When the power is cut, the rover's arm must stay where it is. Its lift and elbow joints each get a worm for that, and one design should serve both: two a year.

The worm sits on a steel cross axle, bonded in with epoxy. The axle is nominally 4.8 mm, but measures 4.72 mm across, with 1.72 mm ribs. A ball bearing lies at each end, with 19 mm between them. The inner rings are 7.2 mm across at the lift and 6.4 mm at the elbow, and only these may be touched.

The bronze wheels are module 1, with teeth that slant to suit a right-hand worm. One has 20 teeth, is 7 mm wide and stands 16 mm from the worm's axis; the other has 40 teeth, is 6 mm wide and stands 26 mm away. The lift is the harder case: the thrust along the axis is about 160 N when holding, and 630 N with both motors stalled. The mesh is greased.

Both centre distances leave 12 mm for the worm's pitch diameter. With a single start, the lead is π mm a turn and the lead angle atan(1/12) = 4.8°. At that angle greased steel on bronze should hold by friction, though vibration has yet to be tried.

The thread is 14 mm long, 14 mm over its tips and 9.5 mm at its root. It is turned and chased from 42CrMo4. At stall one thread takes 630 N about 1.25 mm above its root. Over the wheel's 7 mm width the root is 2.5 mm thick, so it bends at about 110 MPa.

A neck of 6.4 mm at each end reaches the bearings and touches only the inner rings, even the smaller ones. Overall length is 18.8 mm, so 0.2 mm of play remains between the bearings.

The cross bore is drilled 3.4 mm and then broached to 4.76 mm across, with 1.76 mm slots, which leaves 0.04 mm for the epoxy. Backlash comes off the wheels, so the thread keeps its full thickness. Blackening and grease keep off rust.

The model, in build123d:

```python
"""Worm."""

import math
from collections import namedtuple
from functools import cache
from build123d import *

HOLE = 4.8  # across a cross axle, nominal
RIB = 1.8  # a cross axle's ribs, nominal
AXLE_GRIP = 0.04
CROSS_PILOT = 3.4  # drilled before a cross bore is broached
GAP = 0.2  # the worm's whole end play; also how far the groove's cutter stands past the tips
INCH = 25.4
Bearing = namedtuple("Bearing", "name bore inner outside width flange flange_t seat")
FR166 = Bearing("Small bearing", 3 / 16 * INCH, 6.4, 3 / 8 * INCH, INCH / 8, 10.7, 0.8, 9.6)  # the elbow's, with the smaller inner ring
WORM_D, WORM_L, WORM_ROOM = 12, 14, 19  # pitch diameter, length of the thread, room between its bearings
AXES = {"x": Vector(1, 0, 0), "y": Vector(0, 1, 0), "z": Vector(0, 0, 1)}


def across(axis, at):
    return {"x": Plane.YZ.offset(at), "y": Plane.XZ.offset(-at), "z": Plane.XY.offset(at)}[axis]


def spot(axis, at, point):
    return across(axis, at).from_local_coords(tuple(point))


def rods(axis, start, end, points, d):
    return [Solid.make_cylinder(d / 2, abs(end - start), Plane(spot(axis, min(start, end), p), z_dir=AXES[axis])) for p in points]


def turned(*profile):
    """A solid of revolution about z, through (radius, z) corners."""
    return Solid.revolve(Face(Wire.make_polygon([(r, 0, z) for r, z in profile])), 360, Axis.Z)


def cut(*features):
    add([s for f in features for s in f], mode=Mode.SUBTRACT)


def cross(start, end, grip=AXLE_GRIP):
    """A cross bore along z, smaller than the nominal axle by grip; the steel axle is smaller still."""
    with BuildSketch() as section:
        Rectangle(2 * HOLE, RIB - grip)
        Rectangle(RIB - grip, 2 * HOLE)
        Circle((HOLE - grip) / 2, mode=Mode.INTERSECT)
    return [Solid.extrude(Pos(0, 0, start) * section.face(), (0, 0, end - start))]


WORM_TIP, WORM_ROOT, WORM_END = WORM_D / 2 + 1, WORM_D / 2 - 1.25, (WORM_ROOM - GAP) / 2


def worm_gap(radius):
    """The width of the worm's groove at this radius; the backlash comes off its wheel."""
    return math.pi / 2 + 2 * (radius - WORM_D / 2) * math.tan(math.radians(20))


@cache
def make_worm():
    """Its two necks bear on the inner rings of its bearings."""
    neck, rim = FR166.inner / 2, WORM_TIP + GAP
    end = [(WORM_TIP, WORM_L / 2), (neck, WORM_L / 2), (neck, WORM_END), (0, WORM_END)]
    groove = Face(Wire.make_polygon([(r, 0, s * worm_gap(r) / 2) for r, s in ((WORM_ROOT, -1), (rim, -1), (rim, 1), (WORM_ROOT, 1))]))
    turn = Solid.sweep(groove, Wire([Edge.make_helix(math.pi, math.pi, WORM_D / 2)]), is_frenet=True)
    with BuildPart() as worm:
        add(turned(*[(r, -z) for r, z in end[::-1]], *end))
        for k in range(-3, 3):
            cut([Pos(0, 0, k * math.pi) * turn])
        cut(cross(-WORM_END, WORM_END), rods("z", -WORM_END, WORM_END, [(0, 0)], CROSS_PILOT))
    return worm.part


result = make_worm()
```
